On each end of a pallet shuttle's lift shaft sits a crank that pulls the lifting linkage through 188 degrees. The rod pulls with up to 20 kN, and each crank passes up to 510 N m, stopping and starting under load many times an hour.

Take the outer face of the shaft's bearing as datum. The shaft's end is 38 mm thick and 48 long, with two 10 x 8 keys opposite each other, at right angles to the throw. The bearing's inner ring is 50 mm over its shoulder. For the first 15 mm the crank turns inside a 68 mm bore; screw heads then stand up to 26 mm out, 56 mm from the axis. The rod's spherical bearing, bore 25 and 20 wide, is centred 70 mm out at a throw of 30 mm, and must be removable. Apart from its pin, keep the crank within 57 mm of the datum. Yearly need: 400.

The pin's circle overlaps the shaft's end, so the bore cannot run through. It is blind, 49 mm deep, and the pin stands on 6 mm of solid steel beyond it. Hub, disc and pin are one piece of heat-treated 42CrMo4, turned and then milled.

A 62 mm hub fits the 68 mm bore. The 82 mm disc, from 30 to 55 mm out, is shifted 8 mm toward the pin; it sweeps 49 mm and clears the screw heads.

At the pin's root the rod has a 10 mm lever: 200 N m on 25 mm gives 131 MPa. A 30 mm collar under it, with a 3 mm root radius, sees 300 N m and 113 MPa. The pin ends 0.5 mm short of the rod's bearing and is tapped M8, so a washer clamps the bearing.

The shaft is pressed in with 0.06 mm of interference over both keys. The keyways run out into a 46 mm relief, which gives the slotting tool room.

The model, in build123d:

```python
"""Crank. Pressed on against its bearing; the pin lies on +x, the keyways on both sides of it."""

import math
from collections import namedtuple
from build123d import *

FIT = 0.04
Key = namedtuple("Key", "w h length shaft hub")  # DIN 6885 A, with the keyways' depths
KEY_10 = Key(10, 8, 40, 5, 3.3)
LIFT_SHAFT_HALF = 314
LIFT_BEARING = (40, 80, 28)
LIFT_BEARING_RING = 50
LIFT_BEARING_X = 238
CRANK_BORE = 38
CRANK_R, CRANK_X, CRANK_HUB, CRANK_DISC, CRANK_DISC_OFF = 30, LIFT_BEARING_X + LIFT_BEARING[2], (62, 30), (82, 55), 8  # the disc lies toward the pin
CRANK_DEPTH, CRANK_RELIEF = LIFT_SHAFT_HALF + 1 - CRANK_X, (46, 4)  # the bore is blind, so that the pin stands on solid steel; the keyways run out in the relief
CRANK_COLLAR, COLLAR_FILLET, CRANK_PIN_FILLET = 30, 3, 0.5
CRANK_BEARING = (25, 42, 20, 16, 35.5)  # GE 25, ISO 12240-1: bore, outside, widths of ball and ring, ball
TOGGLE_X = 336
PLAY = 0.5
UP, DOWN = (Align.CENTER, Align.CENTER, Align.MIN), (Align.CENTER, Align.CENTER, Align.MAX)
CUT = Mode.SUBTRACT


def block(x, y, z, mode=Mode.ADD):
    """A box between pairs of limits."""
    with Locations((sum(x) / 2, sum(y) / 2, sum(z) / 2)):
        Box(abs(x[1] - x[0]), abs(y[1] - y[0]), abs(z[1] - z[0]), mode=mode)


def about(middle, size):
    return middle - size / 2, middle + size / 2


def drilled(places, d, depth):
    """Blind holes that end in the drill's point; each place's z points out of the metal."""
    point = d / 2 / math.tan(math.radians(59))
    with Locations(*places):
        Cylinder(d / 2, depth, align=DOWN, mode=CUT)
    with Locations(*[p * Pos(0, 0, -depth) * Rot(180, 0, 0) for p in places]):
        Cone(d / 2, 0, point, align=UP, mode=CUT)


def tapped(places, d, depth, pitch):
    """Blind threads, with the core hole three pitches deeper."""
    with Locations(*places):
        Cylinder(d / 2, depth, align=DOWN, mode=CUT)
    drilled(places, round(d - pitch + 0.01, 1), depth + 3 * pitch)


def half_section(points):
    """The sketch that a turned piece is revolved from: (radius, z)."""
    with BuildSketch(Plane.XZ, mode=Mode.PRIVATE) as half:
        with BuildLine():
            Polyline(*points, close=True)
        make_face()
    return half.sketch


CRANK_SEAT = TOGGLE_X - CRANK_BEARING[2] / 2 - CRANK_X  # where the bearing's ball is clamped
CRANK_TOP = CRANK_SEAT + CRANK_BEARING[2] - PLAY
CRANK_PIN, CRANK_THREAD = CRANK_BEARING[0] - FIT, 16


def crank_outline():
    nose, hub = LIFT_BEARING_RING / 2, CRANK_HUB[0] / 2
    return [(nose, 0), (nose, 1), (hub - 0.5, 1), (hub, 1.5), (hub, CRANK_HUB[1])]


r = CRANK_BORE / 2
with BuildPart() as crank:
    revolve(half_section([(r, 1), (r + 1, 0), *crank_outline(), (r, CRANK_HUB[1])]), Axis.Z)
    with Locations((CRANK_DISC_OFF, 0, CRANK_HUB[1])):
        Cylinder(CRANK_DISC[0] / 2, CRANK_DISC[1] - CRANK_HUB[1], align=UP)
    for d, low, top, root in ((CRANK_COLLAR, CRANK_DISC[1], CRANK_SEAT, COLLAR_FILLET), (CRANK_PIN, CRANK_SEAT, CRANK_TOP, CRANK_PIN_FILLET)):
        with Locations((CRANK_R, 0, low)):
            Cylinder(d / 2, top - low, align=UP)
        fillet(crank.edges().filter_by(GeomType.CIRCLE).filter_by_position(Axis.Z, low - FIT, low + FIT).sort_by(SortBy.RADIUS)[0], root)
    chamfer(crank.edges().group_by(Axis.Z)[-1], 0.5)
    Cylinder(r, CRANK_DEPTH, align=UP, mode=CUT)
    with Locations((0, 0, CRANK_DEPTH)):
        Cylinder(CRANK_RELIEF[0] / 2, CRANK_RELIEF[1], align=DOWN, mode=CUT)
    block(about(0, KEY_10.w), about(0, CRANK_BORE + 2 * KEY_10.hub), (0, CRANK_DEPTH), CUT)
    tapped([Pos(CRANK_R, 0, CRANK_TOP)], 8, CRANK_THREAD, 1.25)

result = crank.part
```
